A small servo nods the robot's head by pushing one rod and pulling another. Your part links servo and rods.

Measure from the servo's output face, on its axis. The output is 16 mm across, with four M2 threads on a 12 mm circle and a screw head in its centre. The two rods pivot opposite each other, each 10 mm from the axis, on M3 screws that pass through 3 mm ball bearings. The rods' near faces lie 5.5 mm from the output face.

The servo stalls at 1.0 N m. At the end of its travel the rods lean by 60 degrees, so their lever halves and each carries 100 N. It is used indoors, and we need 60 a year.

Two pivots and four screws round one axis make a plain disc, 5 mm thick. That leaves 0.5 mm to the rods. It is printed flat in PLA, so the layers lie in the plane of the load.

The M3 pivots need metal threads. A brass insert of 4 mm stands in each pivot hole, proud by the same 0.5 mm, so that the bearing's inner ring is clamped on brass and the rod turns free. Of its length 3.5 mm lie in the disc, but the hole's 0.4 mm lead-in leaves only 3.1 mm against the plastic. There 100 N presses with 100 / (4 × 3.1) = 8.1 MPa on average. But the middle of the 3 mm wide bearing lies 2 mm outside the disc, 3.95 mm from the middle of those 3.1 mm, so the load also tips the insert. Just under the lead-in the pressure reaches 8.1 × (1 + 6 × 3.95 / 3.1) = 70 MPa. Printed PLA bears about 45 to 60 MPa, so as drawn a stall can work the insert loose. Before the disc is made, the inserts must become 5 mm long and their holes 4.5 mm deep and straight to the mouth, without the lead-in, the inserts still 0.5 mm proud: that brings the peak down to 100 / (4 × 4.5) × (1 + 6 × 4.25 / 4.5) = 37 MPa. A diameter of 29 mm leaves 2.5 mm of wall outside the inserts.

The four servo screws sit at 45 degrees to the pivots. In line with them, a screw would be 4 mm from the insert's centre, and its 4.3 mm counterbore would cut into the 4 mm insert hole. Under each head stay 3 mm of plastic. A 5 mm hole gives access to the centre screw.

The model, in FreeCAD:

```python
"""Neck crank."""

from math import cos, radians, sin

import FreeCAD as App
import Part
from FreeCAD import Vector

MINI_CIRCLE = 12
WALL = 3  # under the head of a horn or case screw
GAP = 0.5  # between links that turn past each other
LEAD = 0.4  # lead-in chamfer
M2 = (2.3, 4.3)
_, INSERT_D, INSERT_L = 3, 4, 4  # heat-set: thread, outside, length
NECK_THROW = 10
CRANK_T = 5
CENTRE = [(0, 0)]


def polar(radius, angle):
    return radius * cos(radians(angle)), radius * sin(radians(angle))


def ring(diameter, start=0, count=4):
    return [polar(diameter / 2, start + 360 * i / count) for i in range(count)]


def drill(part, start, end, diameter, spots=CENTRE):
    low = min(start, end)
    return part.cut([Part.makeCylinder(diameter / 2, abs(end - start), Vector(x, y, low)) for x, y in spots])


def seat(part, mouth, floor, diameter, spots=CENTRE):
    """A bore with a lead-in at its mouth."""
    part = drill(part, mouth, floor, diameter, spots)
    return part.cut([
        Part.makeCone(diameter / 2, diameter / 2 + LEAD, LEAD, Vector(x, y, mouth - LEAD)) for x, y in spots
    ])


def screw_holes(part, face, head, far, size, spots):
    """Clearance holes from the level of the heads to the far side, counterbored from the face."""
    part = drill(part, head, far, size[0], spots)
    return drill(part, face, head, size[1], spots)


pins = ring(2 * NECK_THROW, count=2)
disc = Part.makeCylinder((2 * NECK_THROW + INSERT_D + 5) / 2, CRANK_T)
disc = disc.makeChamfer(LEAD, [e for e in disc.Edges if isinstance(e.Curve, Part.Circle)])
disc = screw_holes(disc, CRANK_T, WALL, 0, M2, ring(MINI_CIRCLE, start=45))
disc = seat(disc, CRANK_T, CRANK_T + GAP - INSERT_L, INSERT_D, pins)
disc = drill(disc, 0, CRANK_T, 3.2, pins)
disc = drill(disc, 0, CRANK_T, 5)

result = disc.removeSplitter()
Part.show(result)
```
